In a server this part carries an upright riser board and the network card plugged sideways into it, and it closes the rear wall's opening from x -33 to 88 above z 19.5 (mm from the centre plane, front face and underside). It rests on two ledges at z 41.4 with M3 threads at x -37 and 91.5, y 591, and on a spacer at x -24.7, y 430, z 37, also M3, and nothing may rise above z 42.4; the riser board's back is at x -27 with screws at y 452.5 and 560.5, z 29, while the card's end plate, 18.4 high about z 29.7, has its rear face at y 596, ports at x -1 to 31 and z 24 to 33.5, and a tab at x 86.5 with an M3 screw at y 602.5. A lifting pull with four 2.5 mm pegs, at x 20 ±13 and y 567 ±8, lifts with 40 N; 10,000 are needed a year.

One folded sheet can join all these faces, so I stamp it from 1 mm galvanised steel DX51D. Its top lies on the ledges and ends at z 42.4, the limit, so the two rear screws are countersunk.

A wall folds down at x -32 to -31, to z 18, with two 4.2 mm holes for pressed-in standoffs that hold the riser board 4 mm off. In front, a foot 9.6 mm wide steps down to the spacer at z 37.

The rear edge folds down at y 596 to 597 and closes the wall's opening. A window of 98 x 12.6 mm leaves the card's ports free. A tab folds rearward beside it, with a tapped M3 collar for the card's screw, because 1 mm of sheet alone holds too little thread.

The pull's place is pressed 0.7 mm down, with four 2.7 mm holes, so that the pegs' heads stay below the top.

The part in CadQuery (millimetres):

```python
"""Right riser bracket."""

import cadquery as cq

DEPTH = 597
HEIGHT = 43.4
T = 1
BEND_R = 1
FLAT_HEAD, FLAT_HOLE = 4.7, 3.3                              # small-head countersunk screws M3
BOARD_Z = 5
BOARD_T = 2
DECK = BOARD_Z + BOARD_T
MIRROR_X = -60                                               # the left bracket is drawn, then mirrored about this x
RISER_TOP = HEIGHT - 1
RISER_WALL = -88
SLOT_Y = 506.5
RISER_SCREWS = [(-211.5, 591), (-83, 591)]
TONGUE, TONGUE_Z = (-95.3, 430), DECK + 30
RISER_STANDOFFS = [(SLOT_Y - 54, 29), (SLOT_Y + 54, 29)]
PULL, PULL_PEGS, PULL_PEG, PULL_DEPTH = (-140, 567), [(x, y) for x in (-13, 13) for y in (-8, 8)], 2.5, 0.7
CARD_AXIS = 29.7
CARD_TAB, CARD_SCREW_Y = -206.5, 602.5


def prism(base, length, points):
    """A polygon extruded from the workplane; a third number rounds that corner."""
    body = base.polyline([p[:2] for p in points]).close().extrude(length)
    for x, y, r in [(*p, 0)[:3] for p in points]:
        if r:
            middle = base.plane.toWorldCoords((x, y, length / 2))
            body = body.edges(cq.selectors.NearestToPointSelector(middle.toTuple())).fillet(r)
    return body


def bent(base, length, path, t=T, r=BEND_R):
    """A strip of sheet, folded along its middle line."""
    points = [cq.Vector(x, y, 0) for x, y in path]
    normals = [cq.Vector(a.y - b.y, b.x - a.x, 0).normalized() for a, b in zip(points, points[1:])]
    sides = {1: [], -1: []}
    for p, a, b in zip(points, normals[:1] + normals, normals + normals[-1:]):
        turn = a.cross(b).z
        for s, side in sides.items():
            corner = p + (a + b) * (s * t / 2 / (1 + a.dot(b)))
            side.append((corner.x, corner.y, 0 if abs(turn) < 1e-9 else r if s * turn > 0 else r + t))
    return prism(base, length, sides[1] + sides[-1][::-1])


def make_left_riser_bracket():
    z, rear = RISER_TOP - T / 2, DEPTH - T / 2
    wall, (tx, ty) = RISER_WALL - T / 2, TONGUE

    plate = prism(
        cq.Workplane("XY", origin=(0, 0, RISER_TOP - T)), T,
        [(-215, 586, 1), (-186, 586, 3), (-180, 549, 5), (-109, 549, 6), (-109, 443, 3), (RISER_WALL - 2.5, 443), (RISER_WALL - 2.5, 586),
         (-79, 586, 1), (-79, DEPTH - 2.5, 1), (-215, DEPTH - 2.5, 1)])
    side_wall = bent(cq.Workplane("XZ", origin=(0, 584, 0)), 584 - 445,
                     [(wall - 6, z), (wall, z), (wall, 18)])
    rear_wall = bent(cq.Workplane("YZ", origin=(CARD_TAB + 2.5, 0, 0)), RISER_WALL - CARD_TAB - 2.5,
                     [(DEPTH - 8, z), (rear, z), (rear, 20)])
    card_tab = bent(cq.Workplane("XY", origin=(0, 0, CARD_AXIS - 17 / 2)), 17,
                    [(CARD_TAB + 8, rear), (CARD_TAB + T / 2, rear), (CARD_TAB + T / 2, CARD_SCREW_Y + 4.5)])
    tongue = bent(cq.Workplane("YZ", origin=(tx - 9.6 / 2, 0, 0)), 9.6,
                  [(450, z), (ty + 9, z), (ty + 9, TONGUE_Z + T / 2), (ty - 9, TONGUE_Z + T / 2), (ty - 9, 20)])
    riser = plate.union(side_wall).union(rear_wall).union(card_tab).union(tongue)

    window = (
        cq.Workplane("XZ", origin=(CARD_TAB + 53, DEPTH, CARD_AXIS))
        .rect(98, 12.6)
        .extrude(T)
        .edges("|Y")
        .fillet(1)
    )
    riser = riser.cut(window)

    boss = (
        cq.Workplane("XY", origin=(*PULL, RISER_TOP - T - PULL_DEPTH))
        .rect(37 + 2 * PULL_DEPTH, 27 + 2 * PULL_DEPTH)
        .extrude(T + PULL_DEPTH)
        .edges("|Z")
        .fillet(2 + PULL_DEPTH)
        .faces("<Z")
        .edges()
        .chamfer(PULL_DEPTH)
    )
    riser = riser.union(boss).cut(boss.translate((0, 0, T)))

    riser = (
        riser.faces(">Z")
        .workplane(origin=(0, 0, RISER_TOP))
        .pushPoints([(PULL[0] + x, PULL[1] + y) for x, y in PULL_PEGS])
        .hole(PULL_PEG + 0.2)
        .pushPoints([TONGUE])
        .hole(3.4)
        .pushPoints(RISER_SCREWS)
        .cskHole(FLAT_HOLE, FLAT_HEAD, 90)
        .pushPoints([(PULL[0], 589), (-98, 455), (-98, 552)])
        .hole(2.3)
    )

    standoff_holes = (
        cq.Workplane("YZ", origin=(RISER_WALL - T, 0, 0))
        .pushPoints(RISER_STANDOFFS)
        .circle(4.2 / 2)
        .extrude(T)
    )
    riser = riser.cut(standoff_holes)

    collar = cq.Workplane("YZ", origin=(CARD_TAB + T, CARD_SCREW_Y, CARD_AXIS)).circle((3 + T) / 2).extrude(1.1)
    bore = cq.Workplane("YZ", origin=(CARD_TAB + T, CARD_SCREW_Y, CARD_AXIS)).circle(3 / 2).extrude(1.1 + T, both=True)
    return riser.union(collar).cut(bore)


result = make_left_riser_bracket().mirror("YZ", (MIRROR_X, 0, 0))
```
